This arm cantilevers from a lifting chassis and guides one end of a moving beam over wet tubes. Datum: chassis side x = 0, outward positive; column front y = 0, backward positive; bench z = 0.

- Chassis: 5 mm pins (4.96 across) at y 46, z 176 and 250, spacing ±0.1 mm; M4 thread at y 70, z 178.
- Rod blocks outside: M4 screws at z 230.5, y 58.5, 70.5, -271.5, -283.5.
- Shaft bearing, flange 18 mm, at y 62, z 249; fitted after the arm.
- Belt idler: M3 screw at z 249, adjustable from y -275 to -269.
- Above: a lid rests at z 259.5. A tie's M4 screws enter at x 14.5, y 18.5 and 44.5, into clinch nuts pressed into this arm from below, of the hardened kind for stainless sheet; a switch's M3 screw at x 20.3, y 35.5; a driver at x 13.5, y 8.5 and 28.5.
- A plastic cover hangs on its outer edge, x 26.

Load: 30 N down at y -297. 600 a year.

Thirty newtons at the tip put 30 × 343 = 10.3 N m on the pins; over their 74 mm spacing that is 139 N each. A folded channel of 1.2 mm stainless carries this and stands the wet. At the column's front the 44.5 mm deep web alone would see about 23 MPa.

The web lies on the chassis, and a tail reaches down to z 168 for the lower pin and the M4 screw. The upper pin's hole is 5 mm. The lower one is 5.2 mm and set back 0.1 mm: it takes up the scatter in spacing, while its loaded flank still holds the arm level.

The top flange carries the lid and has the holes for tie, switch and driver. Its edge turns down 9 mm as a lip for the cover. Leaving the underside open lets the beam hang from its guide; the closed top keeps drips off it.

Behind y 50.5 the flange stops, and an open-topped notch lets the bearing in. A 3.2 mm slot gives the idler its 6 mm of adjustment.

CAD program (build123d, mm):

```python
"""Right arm. x counts from the machine's middle plane: the chassis side, the brief's x = 0, is x = 110 here."""

from build123d import *

THIN, THICK, HEAVY = 1.2, 1.5, 2.5  # sheet gauges; every bend has an inner radius of one thickness
WALL = 2.4
CLEAR = {3: 3.4, 4: 4.5, 5: 5.5}
CLINCH_HOLE = {3: 4.2, 4: 5.4}
SIDES = (-1, 1)
SHAFT_Y = 62
CHASSIS_X = 110
ARM_IN = CHASSIS_X
ARM_LOW = 215
ARM_FRONT = -296.8
ARM_BACK = 80
LEDGE = 259.5
LIP_X = 136
LIP_LOW = 250.5
FLANGE_BACK = 50.5
ARM_TAIL, ARM_TAIL_LOW, ARM_SCREW_AT = (39, 78), 168, (70, 178)  # the web reaches down the chassis' side
ARM_PINS = [(46, z) for z in (176, 250)]
ARM_PIN_D = 5
ARM_PIN_WIDE = 5.2
ARM_PIN_HOLES = [(d, y + (d - ARM_PIN_D) / 2, z) for d, (y, z) in zip((ARM_PIN_WIDE, ARM_PIN_D), ARM_PINS)]
TIE_SCREW_X = 124.5
TIE_SCREW_Y = (18.5, 44.5)
HOOK_Y = (-126, -98)
HOOK_Z = 250
HOOK_WIRE = 2
Y_TRAVEL = 250
Y_ROD_Z = 230.5
BLOCK_SCREWS = (16, 28)
BUMPER_T = 4
Y_SLOT = (4, 2)
BELT_Z = 249
Y_SPAN = 335
Y_IDLER_Y = SHAFT_Y - Y_SPAN
CROSS_FLANGE = (18, 1.1)
SLIDER_L = 40
CLAMP_SCREW_X = 123.5
CLAMP_SCREW_Y = 10
FLAG_X = 131
Y_SWITCH_Y = 35.5
BEAM_FRONT = -4
BEAM_IN = BEAM_FRONT + HEAVY
SLIDER_Y = BEAM_IN + SLIDER_L / 2
FRONT_BLOCK_Y, BACK_BLOCK_Y = BEAM_IN - Y_TRAVEL - BUMPER_T, BEAM_IN + SLIDER_L + BUMPER_T
X, Y, Z = Vector(1, 0, 0), Vector(0, 1, 0), Vector(0, 0, 1)
ADD, CUT, KEEP = Mode.ADD, Mode.SUBTRACT, Mode.INTERSECT
STANDING = (Align.CENTER, Align.CENTER, Align.MIN)


def at(point, way=Z, x=None):
    """A place whose z points along way."""
    return Location(Plane(point, x if x is not None else Y if abs(way.X) > 0.9 else X, way))


def slab(xs, ys, zs, mode=ADD):
    with Locations((min(xs), min(ys), min(zs))):
        Box(*(abs(b - a) for a, b in (xs, ys, zs)), align=Align.MIN, mode=mode)


def pad(plane, centres, size, length, r, mode=ADD):
    """Rounded rectangles, extruded."""
    with BuildSketch(plane) as sketch:
        with Locations(*centres):
            if 2 * r < min(size):
                RectangleRounded(*size, r)
            else:
                SlotOverall(max(size), min(size), rotation=90 * (size[1] > size[0]))
    extrude(sketch.sketch, length, dir=plane.z_dir, mode=mode)


def holes(d, points, way, depth, mode=CUT):
    with Locations(*[at(point, way) for point in points]):
        Cylinder(d / 2, depth, align=STANDING, mode=mode)


def flange(start, end, inward, up, height, t):
    """A right-angled bend whose outer corner runs from start to end, and its leg along up."""
    start, end = Vector(start), Vector(end)
    with BuildSketch(Plane(start, inward, inward.cross(up))) as sketch:
        with Locations((2 * t, 2 * t)):
            Circle(2 * t)
            Circle(t, mode=CUT)
        Rectangle(2 * t, 2 * t, align=Align.MIN, mode=KEEP)
        with Locations((0, 2 * t)):
            Rectangle(t, height - 2 * t, align=Align.MIN)
    extrude(sketch.sketch, (end - start).length, dir=(end - start).normalized())


s = 1

t, web = THIN, s * ARM_IN
with BuildPart() as arm:
    slab((web, web + s * t), (ARM_FRONT, ARM_BACK), (ARM_LOW, LEDGE - 2 * t))
    slab((web, web + s * t), ARM_TAIL, (ARM_TAIL_LOW, ARM_LOW))
    flange((web, ARM_FRONT, LEDGE), (web, FLANGE_BACK, LEDGE), -Z, s * X, LIP_X - ARM_IN - 2 * t, t)
    flange((s * LIP_X, ARM_FRONT, LEDGE), (s * LIP_X, WALL, LEDGE), -s * X, -Z, LEDGE - LIP_LOW, t)  # the cover hooks over this lip
    blocks = [(FRONT_BLOCK_Y - y, Y_ROD_Z) for y in BLOCK_SCREWS] + [(BACK_BLOCK_Y + y, Y_ROD_Z) for y in BLOCK_SCREWS]
    holes(CLEAR[4], [(web, y, z) for y, z in blocks + [ARM_SCREW_AT]], s * X, t)
    for d, y, z in ARM_PIN_HOLES:
        holes(d, [(web, y, z)], s * X, t)
    # Room for the bearing, the idler's slot and a driver's way to the belt clamp
    pad(Plane.YZ.offset(web), [(SHAFT_Y, BELT_Z + 8)], (CROSS_FLANGE[0] + 1.5, CROSS_FLANGE[0] + 17.5), s * t, CROSS_FLANGE[0], CUT)
    pad(Plane.YZ.offset(web), [(Y_IDLER_Y + (Y_SLOT[0] - Y_SLOT[1]) / 2, BELT_Z)], (sum(Y_SLOT) + 3.2, 3.2), s * t, 1.6, CUT)
    holes(8, [(s * CLAMP_SCREW_X, SLIDER_Y + k * CLAMP_SCREW_Y, LEDGE) for k in SIDES], -Z, t)
    holes(CLINCH_HOLE[4], [(s * TIE_SCREW_X, y, LEDGE) for y in TIE_SCREW_Y], -Z, t)
    if s > 0:
        holes(CLEAR[3], [(FLAG_X - THICK / 2, Y_SWITCH_Y, LEDGE)], -Z, t)
    else:
        holes(HOOK_WIRE, [(web, y, HOOK_Z) for y in HOOK_Y], -X, t)

result = arm.part
```
